Users want the spare fuse and instructions to stay with the heater. Design the tray that holds them: at least 75 x 75 x 30 mm inside, for up to 0.25 kg. It slides out sideways, comes right out for cleaning, and must stay shut while the heater is wheeled over rough ground.

It runs on the flat steel tank top, inside a painted steel housing 91.6 mm wide and 41 mm high. The housing's back wall is 88.1 mm behind the outer face of the side cover. The opening in that cover is 93 mm wide and 41.5 mm high, measured from the tank top. Nothing limits it in front of the cover, within reason.

The bay gets damp, warm and dusty, and hands may carry kerosene. The housing's paint may add 0.1 mm a side. We build 40,000 a year.

I mould an open box in PA6, which stands kerosene, with 2 mm walls and floor. It is 90 x 90 x 40 mm outside and 86 x 86 x 38 mm inside at the rim.

Nylon swells in damp. At 1 % the width grows 0.9 mm, and paint takes another 0.2 mm. The housing leaves 1.6 mm in all, so the drawer still slides. Walls taper by 0.6 degrees, so the box leaves the mould upward.

A magnet, 15 x 3 mm, holds it shut against the steel back wall. It is glued into a seat 0.8 mm deep inside the drawer's back, which leaves 1.2 mm of nylon between magnet and steel. The seat runs out at the rim, so the mould's core can draw. With about 8 N, the magnet holds the loaded 0.3 kg drawer against nearly 3 g.

A 2 mm thick grip along the front rim stands 10 mm out.

The model, in FreeCAD:

```python
"""Drawer."""

import math

import FreeCAD as App
import Part
from FreeCAD import Vector

DRAWER_W = 90
DRAWER_H = 40
DRAWER_D = 90
DRAWER_DRAFT = 0.6
MAGNET_DOWN = 14
DRAWER_BACK = App.Placement(
    Vector(0, 2 - DRAWER_D, DRAWER_H), App.Rotation(Vector(1, 0, 0), DRAWER_DRAFT - 90)
)  # z into the drawer, y down its back wall
MAGNET = DRAWER_BACK * App.Placement(Vector(0, MAGNET_DOWN, 1.2), App.Rotation())


def rounded_rect(width, depth, radius, z):
    """Horizontal rectangle with rounded corners, centred on the drawer."""
    x = width / 2 - radius
    y = depth / 2 - radius
    middle = 2 - DRAWER_D / 2
    corners = [(x, y), (-x, y), (-x, -y), (x, -y)]
    arcs = [
        Part.makeCircle(radius, Vector(cx, middle + cy, z), Vector(0, 0, 1), 90 * i, 90 * (i + 1))
        for i, (cx, cy) in enumerate(corners)
    ]
    edges = []
    for i, arc in enumerate(arcs):
        following = arcs[(i + 1) % 4]
        edges += [arc, Part.makeLine(arc.Vertexes[-1].Point, following.Vertexes[0].Point)]
    return Part.Wire(edges)


def drafted(width, depth, radius, height):
    """Block that hangs from the drawer's top and narrows downwards."""
    inset = height * math.tan(math.radians(DRAWER_DRAFT))
    bottom = rounded_rect(width - 2 * inset, depth - 2 * inset, radius - inset, DRAWER_H - height)
    top = rounded_rect(width, depth, radius, DRAWER_H)
    return Part.makeLoft([bottom, top], True, True)


drawer = drafted(DRAWER_W, DRAWER_D, 3, DRAWER_H)

grip = Part.makeBox(DRAWER_W + 10, 11, 2, Vector(-(DRAWER_W + 10) / 2, 1, DRAWER_H - 2))
drawer = drawer.fuse(grip)

cavity = drafted(DRAWER_W - 4, DRAWER_D - 4, 1.5, DRAWER_H - 2)
drawer = drawer.cut(cavity)

# seat for the magnet, which pulls it shut against the housing's back
r = 15.4 / 2
slot = Part.Wire([
    Part.makeLine(Vector(r, -MAGNET_DOWN, 0), Vector(r, 0, 0)),
    Part.makeCircle(r, Vector(0, 0, 0), Vector(0, 0, 1), 0, 180),
    Part.makeLine(Vector(-r, 0, 0), Vector(-r, -MAGNET_DOWN, 0)),
    Part.makeCircle(r, Vector(0, -MAGNET_DOWN, 0), Vector(0, 0, 1), 180, 360),
])
seat = Part.Face(slot).extrude(Vector(0, 0, 3))
seat.Placement = MAGNET
drawer = drawer.cut(seat)

result = drawer.removeSplitter()
Part.show(result)
```
